A robot vacuum's 200 W blower stands in an open tub, and needs a top that leads air into it and seals suction from exhaust. Heights are from the tub's rim, plan positions from the blower's axis. The rim is 130 x 122 mm with 16 mm corners, and carries M4 threads at x ±68, y ±57; a 3 mm foam seal lies between it and the top. The blower is 110 mm across and its top is at 35, with a 40 mm inlet collar up to 43. Round the collar lies a foam ring, 68 mm outside and 12 mm thick. Both foams want about 30% squeeze. Air arrives in the +y direction from a level stub, 35 mm outside, that points at the axis at height 88 and ends 51 mm short of it; a rubber cuff 40 mm long and 33 mm in bore joins the two. Suction reaches 8 kPa, and a motor fault must not start a fire. Plan for 1,000 a year.

Air comes in level and must turn down into the blower, so the cap is a shallow lid with a dome of about 54 mm on top and a spigot in its side. The spigot is 34.7 mm at its mouth, with a 32 mm bore, and ends 2 mm from the stub. The cuff bridges that gap and forgives small errors of position.

I mould it in flame-retardant ABS with 2.5 mm walls, pulled upward; one slide forms the inlet. Two walls are thinner: the spigot's, to fit the cuff, is 1.35 mm at its mouth and about 1.7 mm at the dome, and the one round the foam ring is 1.8 mm at its root and 1.6 mm at its edge.

Four pads under the flange, 2.1 mm high, stop the screws from crushing the foam: the 3 mm seal always ends at 2.1 mm, 30% less. The roof's underside lies at 43.5, which leaves 8.5 mm for the 12 mm ring, 29% less. A round wall 5 mm deep keeps that ring centred.

Suction acts only inside the ring, so it pulls the cap down with at most π/4 × 0.068² × 8,000 = 29 N.

The part in build123d (millimetres):

```python
"""Blower cap, modelled where it stands in the robot.

The tub's rim lies at z = 300 and the blower's axis at x = 0, y = 392; z points up.
"""

import math
from functools import cache
from build123d import *

THIN = 2.5  # wall
DECK_Z = 206  # top face of the deck on which the tub stands
BORE = 32
PIPE_D = 35
PORT_Z = 388
PORT_OUT = 22
BOX = (230, 140, 230)
BOX_Y = 250
BOX_TOP = DECK_Z + BOX[2]
BLOWER_Y = 392
RING = (68, 40, 12)
TUB, TUB_R, TUB_TOP, CAP_TOP = (130, 122), 16, 300, 346
SEAL_GAP = 2.1
CAP_FOOT = TUB_TOP + SEAL_GAP
X, Y, Z = Vector(1, 0, 0), Vector(0, 1, 0), Vector(0, 0, 1)
SIDES = (1, -1)
DOWN = (Align.CENTER, Align.CENTER, Align.MAX)
CLEAR = {2: 2.4, 2.2: 2.5, 2.9: 3.4, 3: 3.4, 3.5: 4, 4: 4.5, 5: 5.5}  # clearance holes


def tan(degrees):
    return math.tan(math.radians(degrees))


def seat(point, way, across=None):
    """A place whose z points along way; for a screw, out of its head."""
    return Location(Plane(origin=point, z_dir=way, x_dir=across or (Y if abs(Vector(way).X) > 0.9 else X)))


def sunk(seats, depth):
    return [s * Pos(0, 0, -depth) for s in seats]


CAP_SCREWS = [seat((s * 68, BLOWER_Y + t * 57, CAP_FOOT + THIN), Z) for s in SIDES for t in SIDES]


def drill(seats, d, depth=14):
    """Cuts a round hole from each seat inward."""
    with Locations(*sunk(seats, -0.5)):
        Cylinder(d / 2, depth + 0.5, align=DOWN, mode=Mode.SUBTRACT)


def pegs(seats, d, length, draft=0.5):
    """Cones that are d across at each seat and reach inward; a negative draft narrows them."""
    with BuildPart() as cones:
        with Locations(*seats):
            Cone(d / 2 + length * tan(draft), d / 2, length, align=DOWN)
    return cones.part


def drafted_box(size, radius, at, height, draft=1, edge=0):
    """A box that is size at the point at, and narrows from there over height, upward or downward; edge rounds its far end."""
    with BuildPart() as box:
        for rise in (0, height):
            less = abs(rise) * tan(draft)
            with BuildSketch(Plane.XY.offset(at[2] + rise)):
                with Locations(at[:2]):
                    RectangleRounded(size[0] - 2 * less, size[1] - 2 * less, radius)
        loft(ruled=True)
        if edge:
            fillet(box.faces().sort_by(Axis.Z)[-1 if height > 0 else 0].edges(), edge)
    return box.part


def levels(part, z):
    """The flat faces of a part at this height."""
    return part.faces().filter_by(Plane.XY).filter_by_position(Axis.Z, z - 0.001, z + 0.001)


def level(part, z):
    return levels(part, z).sort_by(SortBy.AREA)[-1]


def roots(face):
    """The edges along which walls rise out of a flat face."""
    return [edge for wire in face.inner_wires() for edge in wire.edges()]


def left_of(seats):
    return [s for s in seats if s.position.X > 0]


def turned(profile):
    """A body of revolution about z through (diameter, z) corners."""
    with BuildPart() as body:
        with BuildSketch(Plane.XZ):
            Polygon(*[(d / 2, z) for d, z in profile], align=None)
        revolve(axis=Axis.Z)
    return body.part


BOX_WALL_Y = BOX[1] / 2 - (BOX_TOP - PORT_Z) * tan(1)
SOCKET_ROOT_R = 0.8


def case_flange(z):
    with BuildSketch(Plane.XY.offset(z)) as flange:
        with Locations((0, BLOWER_Y)):
            RectangleRounded(TUB[0] + 5, TUB[1] + 5, TUB_R + 2.5)
        with Locations(*[(0, s.position.Y) for s in left_of(CAP_SCREWS)]):
            SlotCenterToCenter(2 * CAP_SCREWS[0].position.X, 12)
    return flange.sketch


@cache
def case_body(inset, rim, end):
    """The blower's tub, which reaches down from its rim, or its cap, which reaches up."""
    past = math.copysign(0.01 * bool(inset), end - rim)
    return drafted_box((TUB[0] - 2 * inset, TUB[1] - 2 * inset), TUB_R - inset, (0, BLOWER_Y, rim - past), end - rim - math.copysign(inset, end - rim) + past, edge=THIN - inset / 2)


def cap_body(inset):
    return case_body(inset, CAP_FOOT, CAP_TOP)


def ring_socket(z, way):
    """Centres a foam ring."""
    return turned([(RING[0] + 0.2, z), (RING[0] + 3.8, z), (RING[0] + 3.6, z + 5 * way), (RING[0] + 0.4, z + 5 * way)]).moved(Pos(0, BLOWER_Y))


def socket_roots(part, z):
    return levels(part, z).edges().filter_by(GeomType.CIRCLE).filter_by(lambda edge: edge.radius > RING[0] / 2)


DOME_D, DOME_TOP = 54, PORT_Z + 24
DOME_INLET = [seat((0, BOX_Y + BOX_WALL_Y + PORT_OUT + 2, PORT_Z), -Y)]


def dome_body(inset):
    with BuildPart() as dome:
        add(pegs([seat((0, BLOWER_Y, DOME_TOP - inset), Z)], DOME_D - 2 * inset - 2, DOME_TOP - inset - CAP_TOP + 2 * inset, 1))
        fillet(dome.faces().sort_by(Axis.Z)[-1].edges(), 1.5 * THIN - inset)
    return dome.part


def inlet_bore():
    return pegs(DOME_INLET, BORE, 42, -0.5)


@cache
def make_blower_cap():
    with BuildPart() as cap:
        add([cap_body(0), dome_body(0)])
        extrude(case_flange(CAP_FOOT), amount=THIN)
        fillet(roots(level(cap.part, CAP_TOP)) + roots(level(cap.part, CAP_FOOT + THIN)), THIN / 2)
        add(pegs(DOME_INLET, PIPE_D - 0.3, 36))
        add([cap_body(THIN), dome_body(THIN), inlet_bore()], mode=Mode.SUBTRACT)
        add([ring_socket(CAP_TOP - THIN, -1), pegs([s * Rot(180, 0, 0) for s in sunk(CAP_SCREWS, THIN + SEAL_GAP)], 8, SEAL_GAP)])
        fillet(socket_roots(cap.part, CAP_TOP - THIN), SOCKET_ROOT_R)
        drill(CAP_SCREWS, CLEAR[4], 6)
    return cap.part


result = make_blower_cap()
```
